- Drives a rod in a 20 mm air cylinder, double acting, 20 mm stroke.
- Datum: the piston's front face, against which a 2 mm bumper washer rests.
- Rod: 9.96 mm, its shoulder 2 behind the datum; then an M6 stud, bonded in so that no air passes along the thread; its tip is formed over the piston's rear into a head 8 wide.
- Seal 20 x 14 x 2.2.
- One piston of each pair also carries a slit magnet ring, 19.2 x 14 x 3.8, for position switches. Both should be the same piece.
- With the rod in, an air passage opens 19 behind the datum.
- 0.7 MPa in use, 1.05 at proof: 330 N. At the outer stop the rod pulls with up to an estimated 0.7 kN.
- 6,000 a year.

Seal and rod must be concentric, so lands, grooves, pilot and thread are all cut in one chucking. Aluminium 6061 keeps the moving mass down and leaves the magnet's field alone.

The piston is 19.8 mm in diameter, which leaves 0.1 mm all round, and 14 mm long, well short of the air passage. Both grooves go down to 14 mm: one 2.65 mm wide for the seal, one 4.15 mm for the magnet. The second is cut in every piston, so there is only one piece to stock.

A 10 mm pilot, 2 mm deep, centres the rod before the M6 thread takes the load. There are 4 mm of metal between that thread and the groove roots. At the rear, a countersink 1 mm deep receives the rod's formed tip.

The part in CadQuery (millimetres):

```python
"""Piston."""

import cadquery as cq

BORE = 20
ROD = 10
LEAD_IN = 0.3
RIVET_SINK = 1
PISTON_D, PISTON_L, PISTON_PILOT, PISTON_ROOT = BORE - 0.2, 14, 2, 14
PISTON_EDGE = 0.5
SEAL_AT = 3
SEAL_SLOT = 2.65
MAGNET_AT = 8
MAGNET_SLOT = 4.15


piston = (
    cq.Workplane("XY")
    .circle(PISTON_D / 2)
    .extrude(PISTON_L)
    .faces("<Z or >Z")
    .edges()
    .chamfer(PISTON_EDGE)
)

for at, width in ((SEAL_AT, SEAL_SLOT), (MAGNET_AT, MAGNET_SLOT)):
    groove = (
        cq.Workplane("XY", origin=(0, 0, at))
        .circle(BORE / 2)
        .circle(PISTON_ROOT / 2)
        .extrude(width)
    )
    piston = piston.cut(groove)

piston = piston.faces("<Z").workplane(origin=(0, 0, 0)).cboreHole(6, ROD, PISTON_PILOT)
piston = piston.faces("<Z").edges(cq.selectors.RadiusNthSelector(0)).chamfer(LEAD_IN)
piston = piston.faces(">Z").edges(cq.selectors.RadiusNthSelector(0)).chamfer(RIVET_SINK)

result = piston
```
